We need a cover for the opening at the back of a robot's round base, through which staff take out the battery. It should look like part of the shell. 1,500 a year, indoors, with the odd kick from a shoe.

Heights are from the floor, y is rearward from the base's centre. The skin's radius is 186 mm at height 62, 181 at 134, 174 at 172 and 163 at 214. In the plane y = 90 the opening is 251.6 mm wide at its top edge, 205.8 up, and 16 wider near the bottom; its edges lean outward by 3 degrees. In that plane its upper corners have a radius of 12.8. Below, the cover meets a ring whose edge is at 66, with a centring lip 3 high and 184 in radius.

Two upright posts, 14 mm in diameter, stand at x ±113, y 106. Each has M4 cross threads from the rear, at heights 98 and 144.

The cover has to continue a curved skin, and 1,500 a year pay for a mould, so it is injection moulded in white ABS with a 3 mm wall. It draws straight to the rear. The opening already widens that way by 3 degrees, so the edges at the sides and top have draft, and the hatch goes in without rubbing. The lower edge is level, but so short along the draw that it does without. The gap is 0.8 mm at the sides and top, and 0.3 over the ring.

The posts are what the hatch can hold on to. Four deep wells run from the skin to them and end in shallow saddles that fit the 14 mm rounds, so the hatch finds its place sideways and in depth before a screw is in. They don't set its height: it rests on the ring, 0.3 mm low, until it is lifted to the screws. Each well has a 2.5 mm floor under an M4 screw head. A kick then goes into the posts and not into the shell's edge.

A rebate inside the lower edge clears the ring's lip. Its radius of 184.5 clears the lip by 0.5 and leaves that edge 1.4 mm thick over a height of 3 mm: 200 N from a shoe on 30 mm of it bend it at about 31 N/mm², and ABS yields at about 40. A radius of 185 would leave only 0.9 mm, and about 74 N/mm². The gate sits on the upper edge, where the seam hides its mark.

CAD program (build123d, mm):

```python
"""Battery hatch. The lower shell's rear quarter."""

import math
from functools import cache
from build123d import *

BODY = [(62, 186, 186, 186, 2), (96, 185, 185, 185, 2), (134, 181, 181, 181, 2), (172, 174, 174, 174, 2),
        (214, 163, 163, 163, 2), (248, 151, 151, 151, 2), (286, 133, 133, 133, 2), (324, 115, 115, 115, 2),
        (362, 101, 101, 101, 2), (400, 94, 94, 94, 2), (435, 92.5, 92.5, 92.5, 2), (480, 96, 94, 91, 2.1),
        (530, 102, 98, 90, 2.2), (580, 108, 101, 91, 2.3), (630, 115, 101, 91, 2.3), (680, 121, 95, 88, 2.3),
        (715, 124, 86, 81, 2.3), (738, 123.5, 77, 73, 2.3), (752, 119, 69, 66, 2.3), (764, 109, 60, 58, 2.3),
        (778, 83, 48, 47, 2.2), (785, 53, 39, 39, 2.1), (793, 29, 29, 29, 2), (803, 15, 15, 15, 2)]
BASE_WALL = 3
SEAM = 0.3
DRAFT = 1
RING_TOP = 66
RING_LIP = 3
HATCH_W = 250
HATCH_TOP = 205
HATCH_Y = 90
HATCH_LEAN = 3
SLOT_TOP = 214
CLEAR = {3: 3.4, 4: 4.5, 5: 5.5, 6: 6.6}
WELL_WALL = 2
FLOOR_T = 2.5
PLATE_T = 3
LEDGE_Z = 70
POST_X = 113
POST_Y = 106
POST_D = 14
POST_CROSS = 28
DECK_Z = 175
POST_L = DECK_Z - PLATE_T - LEDGE_Z
UP = (0, 0, 1)
BACK = (0, 1, 0)
SIDES = (1, -1)


def cone(at, way, d, length, draft=DRAFT):
    """A pin of diameter d at its start, which widens by the draft along its way."""
    plane = Plane(origin=at, z_dir=way)
    if not draft:
        return Solid.make_cylinder(d / 2, length, plane)
    return Solid.make_cone(d / 2, d / 2 + length * math.tan(math.radians(draft)), length, plane)


def block(x0, x1, y0, y1, z0, z1):
    return Solid.make_box(abs(x1 - x0), abs(y1 - y0), abs(z1 - z0), Plane((min(x0, x1), min(y0, y1), min(z0, z1))))


def grid(dx, dy, x=0, y=0):
    return [(x + i * dx / 2, y + j * dy / 2) for i in (-1, 1) for j in (-1, 1)]


def smooth(rows, step):
    """Rows at even steps, on curves that pass through the given ones without overshoot."""
    runs = [math.hypot(b[0] - a[0], b[1] - a[1], (b[2] - a[2]) / 2) for a, b in zip(rows, rows[1:])]
    rates = [[(v - u) / h for u, v in zip(a, b)] for a, b, h in zip(rows, rows[1:], runs)]
    slopes = [rates[0], *([2 * p * q / (p + q) if p * q > 0 else 0 for p, q in zip(a, b)] for a, b in zip(rates, rates[1:])), rates[-1]]
    out, count = [], round(sum(runs) / step)
    for i in range(count + 1):
        s, k = i * sum(runs) / count, 0
        while k < len(runs) - 1 and s > runs[k]:
            s, k = s - runs[k], k + 1
        t, h = s / runs[k], runs[k]
        out.append([(1 + 2 * t) * (1 - t) ** 2 * a + t * (1 - t) ** 2 * h * p + t * t * (3 - 2 * t) * b + t * t * (t - 1) * h * q
                    for a, b, p, q in zip(rows[k], rows[k + 1], slopes[k], slopes[k + 1])])
    return out


def inset(rows, depth):
    """The rows of the skin that lies this deep under the given one."""
    out = []
    for k, row in enumerate(rows):
        a, b = rows[max(k - 1, 0)], rows[min(k + 1, len(rows) - 1)]
        slopes = [(b[i] - a[i]) / (b[0] - a[0]) for i in (1, 2, 3)]
        steepest = max(slopes, key=abs)
        rise = depth * steepest / math.hypot(1, steepest)
        out.append([row[0] + rise, *(r + s * rise - depth * math.hypot(1, s) for r, s in zip(row[1:4], slopes)), row[4]])
    return [row for row in out if min(row[1:4]) > 1]


@cache
def base_skin(low, top, depth=0):
    """The round base between two heights."""
    points = [(row[1], row[0]) for row in inset(smooth(BODY, 13), depth) if low - 16 < row[0] < top + 16]
    with BuildPart() as skin:
        with BuildSketch(Plane.XZ):
            with BuildLine():
                Spline(points)
                Polyline(points[-1], (0, points[-1][1]), (0, points[0][1]), points[0])
            make_face()
        revolve(axis=Axis.Z)
    return skin.part


RING_R = BODY[0][1]


def hatch_zone(grow):
    """All that lies in the opening at the back, which widens outward and downward."""
    half, low = HATCH_W / 2 + grow, RING_TOP - 20
    with BuildPart() as zone:
        with BuildSketch(Plane.XZ.offset(-HATCH_Y)) as opening:
            Polygon((-half - 9, low), (half + 9, low), (half, HATCH_TOP + grow), (-half, HATCH_TOP + grow), align=None)
            fillet(opening.vertices().group_by(Axis.Y)[-1], 12 + grow)
        extrude(amount=-110, taper=-HATCH_LEAN)
    return zone.part


def lip_rebate():
    """Clears the ring's lip by 0.5, and leaves the lower edge 1.4 thick for a kick."""
    return cone((0, 0, RING_TOP), (0, 0, 1), 2 * RING_R - 3, RING_LIP + SEAM, -1)


HATCH_WELLS = grid(2 * POST_X, POST_L - 2 * POST_CROSS, 0, LEDGE_Z + POST_L / 2)  # x, z
HATCH_SEAT = POST_Y + POST_D / 2 + FLOOR_T


@cache
def hatch_outside():
    with BuildPart() as part:
        add(base_skin(RING_TOP, SLOT_TOP + 40))
        add([cone((x, HATCH_SEAT, z), BACK, 9.5, 50) for x, z in HATCH_WELLS], mode=Mode.SUBTRACT)
    return part.part


@cache
def hatch_inside():
    with BuildPart() as part:
        add(hatch_zone(0) & block(-200, 200, 0, 200, RING_TOP + SEAM, 230))
        add([base_skin(RING_TOP, SLOT_TOP, BASE_WALL), lip_rebate()], mode=Mode.SUBTRACT)
        add([cone((x, HATCH_SEAT - FLOOR_T - 1, z), BACK, 9.5 + 2 * WELL_WALL, 50) for x, z in HATCH_WELLS])
        add([cone((s * POST_X, POST_Y, LEDGE_Z), UP, POST_D, POST_L, 0) for s in SIDES], mode=Mode.SUBTRACT)  # saddles on the rear posts
        add([cone((x, POST_Y, z), BACK, CLEAR[4], 12, 0) for x, z in HATCH_WELLS], mode=Mode.SUBTRACT)
    return part.part


outside = hatch_outside()
inside = hatch_inside()

with BuildPart() as shell:
    add(outside)
    add(inside, mode=Mode.INTERSECT)

result = shell.part
```
